Please design the piston for a small double-acting cylinder, 500 a year. Heights count from the lower stop, a 20 mm pad.

The bore is 40 mm and its flat roof is 21.5 mm up. The piston must travel 6.5 mm and land on pad and roof. Air for the down stroke enters through a 2 mm drilling in the bore wall, 1.5 mm under the roof. An 11.97 mm hardened rod comes down through the roof, where it slides in a 12 mm guide bore; its end lies 4 mm below roof level when the piston is up, and has an M5 thread.

Use the stock O-ring 34.5 x 3, a stock guide ring for 40 mm bores, 3.9 mm wide with a 1.55 mm wall, and a 9 mm bonded washer under the bolt. Air is at most 8 bar: 1,005 N up, 915 N down. At times the rod is also pushed sideways with about 1,090 N. Temperature is 5 to 60 °C.

Stops 21.5 mm apart and 6.5 mm of travel fix the length at 15 mm. Loads are low and the seals do the rubbing, so it is 6061, turned: rim, grooves and rod seat in one chucking, which keeps them true to each other.

The rim is only 12.5 mm high. An 18 mm boss makes up the rest and lands on the roof, so a 2.5 mm ring of space stays open at the air drilling. The boss's face takes 1,005 N on about 130 mm², or 8 MPa.

The rim is 39.6 mm across, 0.2 mm clear of the bore a side, and the guide ring near the bottom bears the side push together with the rod's guide above the roof. The seal groove is 34.9 mm across, which squeezes the 3 mm cord to 2.55 mm. The rod sits 4 mm deep in a 12 mm recess. The bolt's head and washer sink into an 11 mm seat from below, which leaves a 4.5 mm web to clamp.

The part in CadQuery (millimetres):

```python
"""Piston. z = 0 is its underside.

ROOF_Z, BASE_SEAT_Z and PISTON_Z count from the cylinder's lower end, 8.5 mm below the lower stop.
"""

import cadquery as cq

STROKE = 6.5  # of the piston
LEAD_IN = 0.5
EDGE_BREAK = 0.3
CLEARANCE_HOLE = {3: 3.4, 4: 4.5, 5: 5.5}
BORE_D = 40
ROOF_Z = 30
ROD_BORE_D = 12
BASE_SEAT_Z = 4
SPIGOT_H = 4
PAD_H = 0.5
PISTON_Z = BASE_SEAT_Z + SPIGOT_H + PAD_H + STROKE
PISTON_H = ROOF_Z - PISTON_Z
PISTON_D, PISTON_RIM, PISTON_BOSS_D, ROD_SEAT = BORE_D - 0.4, 12.5, 18, 4
PISTON_GROOVE_D = 34.9
PISTON_GROOVE_W = 3.7
PISTON_GROOVE_Z = 7.2
BAND_T = 1.55
BAND_GROOVE_D, BAND_GROOVE_W, BAND_GROOVE_Z = BORE_D - 2 * BAND_T - 0.05, 4, 1.5
BOLT_SEAT_D = 11
BOLT_SEAT = 6.5


def groove(d, width, z):
    """The ring that cuts a groove down to diameter d, from z upwards."""
    return cq.Workplane("XY", origin=(0, 0, z)).circle(PISTON_D).circle(d / 2).extrude(width)


piston = (
    cq.Workplane("XY")
    .circle(PISTON_D / 2)
    .extrude(PISTON_RIM)
    .edges("%CIRCLE")
    .chamfer(LEAD_IN)
    .union(cq.Workplane("XY").circle(PISTON_BOSS_D / 2).extrude(PISTON_H))
    .cut(groove(PISTON_GROOVE_D, PISTON_GROOVE_W, PISTON_GROOVE_Z))
    .cut(groove(BAND_GROOVE_D, BAND_GROOVE_W, BAND_GROOVE_Z))
)
piston = (
    piston.faces("<Z")
    .workplane(origin=(0, 0, 0))
    .hole(BOLT_SEAT_D, BOLT_SEAT)
    .faces(">Z")
    .workplane(origin=(0, 0, PISTON_H))
    .cboreHole(CLEARANCE_HOLE[5], ROD_BORE_D, ROD_SEAT)
)

# The lead-in of the rod's seat
piston = piston.faces(">Z").edges(cq.selectors.RadiusNthSelector(0)).chamfer(EDGE_BREAK)

result = piston
```
